This housing holds the output half of a planetary reducer. Zero is its mounting face, forward positive.

- Plate: recess 160.2 wide, 21 deep; four M12 with 24 mm washers on a 152 square. Round the recess an O-ring 170 x 2, in a face groove of 172 mean diameter, seals against the mounting face. To tension a belt the reducer slides 2 mm up and down. A jack screw pushes on its underside at 20, 90 below the axis, with up to 7.5 kN.
- Seal 65 x 90 x 10, outer face at -20. Taper bearing 70 x 110 x 25: its cup, 19 wide, starts at -5.
- Planet carrier, 130 mm, turns from 22 on.
- Ring gear, 163.92 x 33, seats at 36: eight M6 x 45 on a 152 circle, first at 22.5°, a 6 mm dowel 76 above the axis. It reacts 350 N m.
- Input housing at 88: spigot 163.92 x 7, O-ring 164 x 2, eight M8 at (±48, ±78) and (±78, ±48).

Grease inside, hosing outside. 120 a year.

Belt pull, gear reaction and a sliding mount meet in this piece. It is milled from a C45 block, bored on one axis and nickel-plated.

The section is 180 mm square, which puts the underside 90 mm below the axis for the jack screw. A flange 17.5 thick carries the M12 screws in slots that allow 2 mm each way. Above the flange the corners are cut back 28 mm, so washers, heads and key have room.

The bores for bearing cup, carrier and ring gear, 110, 136 and 164 mm, open toward the input end and can be bored in one clamping. That keeps the ring true to the carrier. The cup stops on a shoulder at -5, relieved to 98 mm. The seal has its own 90 mm bore from the other end, inside the 160 mm pilot.

The ring's seat has M6 threads 13.5 deep for the 12 mm of screw that reach it. The mouth at 88 is stepped for the O-ring, with a 30° lead-in.

The model, in build123d:

```python
"""Gear housing."""

import math
from build123d import *

PRESS = 0.02  # of the dowel in its hole
EDGE, LEAD_IN = 0.5, 1
PITCH = {4: 0.7, 5: 0.8, 6: 1, 8: 1.25, 10: 1.5, 12: 1.75}
CLEAR = {4: 4.5, 5: 5.5, 6: 6.6, 8: 9, 10: 11, 12: 13.5}
DOWEL_D = 6
DOWEL_HOLE_L = 13
DOWEL_SEAT = DOWEL_D - PRESS
GLAND_STEP = 3.2
GLAND_L = 3
GLAND_LEAD_L, GLAND_LEAD_ANGLE = 1, 30  # the counterbore's mouth is wider than the free ring
GLAND_LEAD = GLAND_LEAD_L * math.tan(math.radians(GLAND_LEAD_ANGLE))
TENSION = 2  # the reducer slides so far each way in its slots to tension the belt
FRAME, FRAME_CORNER_D, FRAME_FLANGE_T = 180, 240, 17.5
RELIEF_AT, RELIEF_R, RELIEF_BEVEL = 62, 8, 3
FRAME_SCREW_SQUARE = 152  # 215 circle
FRAME_PILOT, FRAME_PILOT_L = 160, 20
GEAR_HOUSING_L = 88
CASE_SCREWS = [(a * u, b * v) for u, v in ((48, 78), (78, 48)) for a in (-1, 1) for b in (-1, 1)]  # M8
CASE_THREAD = 17
GEAR_Y = 36
RING_D, RING_CIRCLE, RING_COUNT, RING_THREAD, RING_DOWEL = 164, 152, 8, 13.5, (0, 76)  # M6
TAPER_BORE, TAPER_D, TAPER_T, TAPER_CUP = TAPER_SIZE = 70, 110, 25, 19
TAPER_Y, TAPER_SHOULDER, TAPER_RELIEF = -5, 80, 98
OUTPUT_SEAL = (65, 90, 10)  # shaft, bore, width
CARRIER_ROOM = 136


def half_section(*corners):
    """The half section of a turned piece. A corner is (diameter, z) or (diameter, z, chamfer)."""
    with BuildSketch(Plane.XZ) as section:
        Polygon(*[(d / 2, z) for d, z, *_ in corners], align=None)
        for d, z, size in [corner for corner in corners if len(corner) == 3]:
            chamfer(vertices().sort_by_distance((d / 2, z, 0))[0], size)
    return section.sketch


def gland(bore, face, way):
    """The corners of an O-ring's counterbore, from its mouth in the face to the bore; way: 1 or -1, into the piece."""
    d, floor = bore + GLAND_STEP, face + way * GLAND_L
    return [(d + 2 * GLAND_LEAD, face), (d, face + way * GLAND_LEAD_L), (d, floor), (bore, floor, EDGE)]


def circle_points(d, count, start=0):
    return [polar(d / 2, start + 360 * k / count) for k in range(count)]


def polar(r, angle):
    return r * math.cos(math.radians(angle)), r * math.sin(math.radians(angle))


def square_points(side, up=0):
    return [(a * side / 2, up + b * side / 2) for a, b in ((1, 1), (-1, 1), (-1, -1), (1, -1))]


def on_front(z, points):
    """Places on a face that looks along +z: what is put there points into the face."""
    return [Pos(x, y, z) for x, y in points]


def tap_drill(m, pitch=None):
    return round(m - (pitch or PITCH[m]) + 0.01, 1)


def tap_drill_depth(m, depth, pitch=None):
    return depth + math.ceil(3 * (pitch or PITCH[m]))


def stepped_hole(*steps):
    """A cutter along -z from its face: (diameter, depth) for each step."""
    with BuildPart() as hole:
        for d, depth in steps:
            Cylinder(d / 2, depth, align=(Align.CENTER, Align.CENTER, Align.MAX))
    return hole.part


def tapped_hole(m, depth):
    return stepped_hole((m, depth), (tap_drill(m), tap_drill_depth(m, depth)))


def frame_flange():
    with BuildSketch() as outline:
        Rectangle(FRAME, FRAME)
        Circle(FRAME_CORNER_D / 2, mode=Mode.INTERSECT)
    return outline.sketch


def frame_body():
    """The reducer's square section, relieved at its corners for the screws."""
    with BuildSketch() as outline:
        Rectangle(FRAME, 2 * RELIEF_AT)
        Rectangle(2 * RELIEF_AT, FRAME)
        chamfer([v for v in vertices() if max(abs(v.X), abs(v.Y)) > RELIEF_AT + 1], RELIEF_BEVEL)
        fillet([v for v in vertices() if max(abs(v.X), abs(v.Y)) < RELIEF_AT + 1], RELIEF_R)
    return outline.sketch


RING_POINTS = circle_points(RING_CIRCLE, RING_COUNT, 180 / RING_COUNT)

seal_d, seal_floor, cup = OUTPUT_SEAL[1], OUTPUT_SEAL[2] - FRAME_PILOT_L, TAPER_Y + TAPER_CUP
with BuildPart() as housing:
    extrude(frame_flange(), FRAME_FLANGE_T)
    extrude(frame_body(), GEAR_HOUSING_L)
    revolve(half_section((0, -FRAME_PILOT_L), (FRAME_PILOT, -FRAME_PILOT_L, LEAD_IN), (FRAME_PILOT, 0), (0, 0)))
    revolve(half_section((0, -FRAME_PILOT_L), (seal_d + 2, -FRAME_PILOT_L), (seal_d, 1 - FRAME_PILOT_L), (seal_d, seal_floor), (TAPER_SHOULDER, seal_floor), (TAPER_SHOULDER, TAPER_Y - 2),
                         (TAPER_RELIEF, TAPER_Y - 2), (TAPER_RELIEF, TAPER_Y), (TAPER_D, TAPER_Y), (TAPER_D, cup + 1), (TAPER_D + 2, cup + 2), (CARRIER_ROOM, cup + 2),
                         (CARRIER_ROOM, GEAR_Y), (RING_D, GEAR_Y), *reversed(gland(RING_D, GEAR_HOUSING_L, -1)), (0, GEAR_HOUSING_L)), mode=Mode.SUBTRACT)
    with BuildSketch():  # slots for tensioning the belt
        with Locations(*square_points(FRAME_SCREW_SQUARE)):
            SlotCenterToCenter(2 * TENSION, CLEAR[12], rotation=90)
    extrude(amount=FRAME_FLANGE_T, mode=Mode.SUBTRACT)
    with Locations(*on_front(GEAR_HOUSING_L, CASE_SCREWS)):
        add(tapped_hole(8, CASE_THREAD), mode=Mode.SUBTRACT)
    with Locations(*on_front(GEAR_Y, RING_POINTS)):
        add(tapped_hole(6, RING_THREAD), mode=Mode.SUBTRACT)
    with Locations(*on_front(GEAR_Y, [RING_DOWEL])):
        add(stepped_hole((DOWEL_SEAT, DOWEL_HOLE_L)), mode=Mode.SUBTRACT)

result = housing.part
```
